- Lines up three things on the output of a joint drive and carries the rod that reports the joint's angle.
- Datum: joint axis, z outward; the output hub's inner face is z = −1 mm.
- Hub: aluminium, 20 mm bore from z = −1 to 10. The plug comes in from the inner face and must never turn in it.
- Gear cup: 20 mm bore, z = 10 to 13, slipped on afterwards.
- Limb arm: 22 mm bore, lies against z = −1 and extends inward at least 6 mm.
- Sensor rod: 3.94 mm tip, 8 mm long, bonded in from the outer side; its shoulder rests at z = 12.5.
- No torque but the rod's own. Grease must stay in and dust out.
- 240 a year.

Any slip between plug and hub would read as a false joint angle, so the plug is pressed in: 20.06 mm in a 20 mm bore. I make it of aluminium like the hub, so the grip stays the same when the drive warms up.

The cup has to slide on by hand, so from z = 9 the plug drops to 19.98 mm, after a short taper. It ends at 12.5, inside the cup's bore.

At the other end a head of 21.96 mm, 3 mm high, stops against the hub's face and then centres the arm.

The rod's hole is 4 mm wide and 9 mm deep, which leaves room for adhesive under the tip. It is blind, so the plug also closes the hub. All diameters and the hole are turned in one chucking; that is what keeps the rod on the axis.

CAD program (FreeCAD, mm):

```python
"""Centre plug."""

import math

import FreeCAD as App
import Part
from FreeCAD import Vector

FLEX_Z = 10
FLEX_BORE = 20
ROD_TIP_D = 4
ROD_TIP_L = 8
PILOT_D = 22
PILOT_H = 3
FIT = 0.04
SLIP = 0.02
PLUG_GRIP = 0.06
ARM_Z1 = -1
LEAD_IN = 0.4


def chamfered(profile):
    """(diameter, z) corners as points on the XZ plane; a third number breaks that corner."""
    points = [Vector(c[0] / 2, 0, c[1]) for c in profile]
    out = []
    for k, (corner, here) in enumerate(zip(profile, points)):
        if len(corner) > 2:
            for other in (points[k - 1], points[(k + 1) % len(points)]):
                out.append(here + (other - here).normalize() * corner[2])
        else:
            out.append(here)
    return out


def turned(profile):
    """Revolves (diameter, z) corners about Z."""
    points = chamfered(profile)
    half = Part.Face(Part.makePolygon(points + points[:1]))
    return half.revolve(Vector(0, 0, 0), Vector(0, 0, 1), 360)


def point(d):
    """Length of a 118 degree drill point."""
    return d / 2 / math.tan(math.radians(59))


def hole(z, d, depth, lead):
    """A blind hole on the Z axis, down from z."""
    return turned([(0, z), (d + 2 * lead, z), (d, z - lead), (d, z - depth), (0, z - depth - point(d))])


C = LEAD_IN
ROD_FOOT = FLEX_Z + 2.5
CENTRE_PLUG = [(0, ARM_Z1 - PILOT_H), (PILOT_D - FIT, ARM_Z1 - PILOT_H, C), (PILOT_D - FIT, ARM_Z1), (FLEX_BORE + PLUG_GRIP, ARM_Z1),
               (FLEX_BORE + PLUG_GRIP, FLEX_Z - 1.5), (FLEX_BORE - SLIP, FLEX_Z - 1), (FLEX_BORE - SLIP, ROD_FOOT, C), (0, ROD_FOOT)]


def make_centre_plug():
    """Pressed into the hub's bore; it centres the flexspline, the output arm and the encoder rod."""
    plug = turned(CENTRE_PLUG)
    return plug.cut(hole(ROD_FOOT, ROD_TIP_D, ROD_TIP_L + 1, C))


result = make_centre_plug()
Part.show(result)
```
